- Carries a vehicle's motor switchgear and leads its heat into the steel floor below.
- Datum: plate centre, x along the vehicle, y across (mm).
- Two controllers, feet 190 x 130, at y ±150; M5 screws at ±88, ±58 from each centre.
- Contactor: M5 at -17.5, ±42. Fuse: M5 at 28, ±48. Fan bracket: M5 at 85, ±48.
- Insulating post at -75, 0, with an M6 stud 7 mm long.
- The M5 screws reach up to 7 mm below the parts' feet.
- Floor studs M6, 20 mm high, at ±70, ±226 and at 5, ±72. Each has a weld collar at its foot, 7.5 mm across and 1 mm high.
- It is fitted out on the bench, then lowered through a hatch of 220 x 490 mm.
- Dry, closed bay; 200 a year.

Everything is screwed on from above, and nothing may poke through, because the underside is bedded on the floor in thermal paste. The longest thread reaches 7 mm down, so the plate is 8 mm thick. That also gives the M5 threads a good hold in aluminium.

I choose 5052, which conducts heat far better than the steel floor. At 210 x 476 mm the plate passes the hatch with 5 and 7 mm to spare on each side. It covers about twice the area of the two controllers' feet, so their heat enters the floor over a wider patch. How warm they run is still to be tested.

The outline is laser cut with 10 mm corners. Fourteen M5 holes and one M6 are tapped in a jig, and six 8 mm holes drop over the floor studs. They clear the weld collars by only 0.25 mm all round, so the studs must be welded on true. Holes this wide leave an M6 nut, 10 mm across flats, a seat of 1 mm at most, and it would sink into the aluminium. I therefore put a steel washer, 12 mm across and 1.6 mm thick, under each nut, which widens the seat to about 2 mm. Plate, washer and a lock nut 8 mm high take 17.6 mm of the 20 mm studs. The plate stays unpainted, since paint would hold the heat back.

CAD program (CadQuery, mm):

```python
"""Heat spreader. Bedded on the hull's floor in thermal paste.

Stays unpainted. A steel washer, 12 x 1.6, goes under each nut on the floor studs.
"""

import cadquery as cq

SIDES = (-1, 1)


def corners(dx, dy):
    return [(i * dx, j * dy) for j in SIDES for i in SIDES]


SPREADER_T, SPREADER_STUDS = 8, corners(70, 226) + [(5, s * 72) for s in SIDES]
CONTROLLER_W = 150
CONTROLLER_SCREWS = corners(88, 58)
MINUS_X = -75
PLUS_X = -35
CONTACTOR_SCREWS = [(PLUS_X / 2, -42), (PLUS_X / 2, 42)]
FAN_FOOT_SCREWS = [(85, s * 48) for s in SIDES]
AUX_FUSE_X = 28
FUSE_SCREWS = [(0, -48), (0, 48)]


def shifted(points, by):
    return [(x + by[0], y + by[1]) for x, y in points]


def spreader_taps():
    controllers = [p for s in SIDES for p in shifted(CONTROLLER_SCREWS, (0, s * CONTROLLER_W))]
    return controllers + CONTACTOR_SCREWS + shifted(FUSE_SCREWS, (AUX_FUSE_X, 0))


result = (
    cq.Workplane("XY")
    .box(210, 476, SPREADER_T, centered=(True, True, False))
    .edges("|Z")
    .fillet(10)
    .faces(">Z")
    .workplane(origin=(0, 0, 0))
    .pushPoints(SPREADER_STUDS)
    .hole(8)
    .pushPoints(spreader_taps() + FAN_FOOT_SCREWS)
    .hole(5)
    .pushPoints([(MINUS_X, 0)])
    .hole(6)
)
```
